A robot's wrist is a fork that swings about the tip of the forearm, and this shaft joins them. From the middle plane, the aluminium tip reaches 40 mm to each side and has a 20 mm reamed bore. A spacer stands against it on each side, and a bearing of 17 bore and 10 width lies between 49 and 59. A washer and screw at each end clamp bearing and spacer against the tip. In a collision one bearing can load the shaft with about 7.2 kN; normal loads are far smaller. Production is 400 arms a year.

The 7.2 kN acts 54 mm out and the thick body ends at 39, so the 17 mm journal bends with 7.2 kN x 15 mm = 108 N m. That is 224 MPa, below the 300 or so at which C45 yields, so plain C45 bar will do.

The body is 78 mm long, 1 mm short of the tip on each side. The spacers therefore press on the forearm and not on the shaft's shoulders. Each journal stops at 58.7, 0.3 mm inside its bearing's face, so the washer reaches the ring first. Both ends have an M6 thread, 16 deep. After turning, body and journals are ground in one holding, which keeps the two bearings in line.

The part in build123d (millimetres):

```python
"""Wrist shaft."""

from typing import NamedTuple
from build123d import *

STOCK = 2.5  # on the machined faces of castings
LEAD_IN = 0.5  # chamfer of seats, spigots and shaft ends
PITCH = {3: 0.5, 4: 0.7, 5: 0.8, 6: 1, 8: 1.25, 10: 1.5, 12: 1.75, 14: 2}
ON_Z = (Align.CENTER, Align.CENTER, Align.MIN)
UNDER_Z = (Align.CENTER, Align.CENTER, Align.MAX)


def top(z, x=0, y=0):
    return Plane((x, y, z), (1, 0, 0), (0, 0, 1))


def under(z, x=0, y=0):
    return Plane((x, y, z), (1, 0, 0), (0, 0, -1))


def flipped(spots):
    """The same pattern, seen from its other side."""
    return [(x, -y) for x, y in spots]


class Holes(NamedTuple):
    """Equal holes in one face: drilled, reamed or tapped, with an optional counterbore (diameter, depth)."""
    face: Plane
    spots: list
    d: float
    depth: float
    kind: str = "drill"
    through: bool = False
    head: tuple = ()
    fine: float = 0
    drilled: float = 0  # where a tap's hole goes deeper than usual

    @property
    def pitch(self):
        return self.fine or PITCH[self.d]

    @property
    def core(self):
        """Diameter and depth of the drilled hole."""
        if self.kind == "tap":
            return self.d - self.pitch, self.drilled or self.depth + (0 if self.through else 3 * self.pitch)
        return self.d, self.depth

    def places(self, lift=0):
        return [self.face.location * Pos(x, y, lift) for x, y in self.spots]

    def raised(self, stock):
        """The same holes, as drilled before their face is machined."""
        return self._replace(face=self.face.offset(stock), depth=self.depth + stock)

    def from_behind(self):
        """The same through holes, as drilled from their other end."""
        return self._replace(face=Plane(self.face.offset(-self.depth).origin, self.face.x_dir, -self.face.z_dir), spots=flipped(self.spots))

    def cut(self):
        with Locations(*self.places(1)):
            Cylinder(self.d / 2, self.depth + 1 + self.through, align=UNDER_Z, mode=Mode.SUBTRACT)
            if self.kind == "tap" and not self.through:
                Cylinder(self.core[0] / 2, self.core[1] + 1, align=UNDER_Z, mode=Mode.SUBTRACT)
        if self.head:
            with Locations(*self.places(-self.head[1])):
                Cylinder(self.head[0] / 2, self.head[1] + 2 * STOCK, align=ON_Z, mode=Mode.SUBTRACT)


def machine(*features):
    for feature in features:
        feature.cut()


def outline(points, plane=Plane.XY, round_at=None):
    """A closed sketch through points; round_at: {index of a corner: radius}."""
    with BuildSketch() as sketch:
        with BuildLine():
            Polyline(*points, close=True)
        make_face()
        for k, radius in (round_at or {}).items():
            fillet(sketch.vertices().sort_by_distance(points[k])[0], radius)
    face = sketch.face()
    return plane * (face if face.normal_at().Z > 0 else -face)


def spin(points, at=Plane.XY, round_at=None, mode=Mode.ADD):
    """Revolves (radius, height) points about the z axis of a plane."""
    section = outline(points, Plane(at.origin, at.x_dir, -at.y_dir), round_at)
    revolve(section, Axis(at.origin, at.z_dir), mode=mode)


TIP_HALF = 40
WRIST_SHAFT = 20
FORK_HALF = 63
WRIST_BEARING = (17, 35, 10)


def stepped(steps, bore=0, start=0):
    """The (radius, height) outline of a shaft from (diameter, end) steps, with a lead-in on each outer corner."""
    points, z = [(bore / 2, start)], start
    for k, (d, end) in enumerate(steps):
        r = d / 2
        rises, falls = k == 0 or steps[k - 1][0] < d, k == len(steps) - 1 or steps[k + 1][0] < d
        points += [(r - LEAD_IN, z), (r, z + LEAD_IN)] if rises else [(r, z)]
        points += [(r, end - LEAD_IN), (r - LEAD_IN, end)] if falls else [(r, end)]
        z = end
    return list(dict.fromkeys(points + [(bore / 2, z)]))


class Turned(NamedTuple):
    """A round piece along z: (diameter, end) steps from start, a through bore, then recesses and holes."""
    start: float
    steps: list
    bore: float = 0
    features: tuple = ()

    @property
    def profile(self):
        return stepped(self.steps, self.bore, self.start)

    def build(self):
        spin(self.profile)
        machine(*self.features)


NIP = 0.3  # a journal is this much shorter than its bearings, so that the end washer clamps them
WRIST_END, WRIST_BODY = FORK_HALF - 4 - NIP, TIP_HALF - 1
WRIST_AXLE = Turned(-WRIST_END, [(WRIST_BEARING[0], -WRIST_BODY), (WRIST_SHAFT - 0.01, WRIST_BODY), (WRIST_BEARING[0], WRIST_END)], 0,
                    [Holes(end, [(0, 0)], 6, 16, "tap") for end in (top(WRIST_END), under(-WRIST_END))])
piece = WRIST_AXLE

with BuildPart() as part:
    piece.build()

result = part.part
```
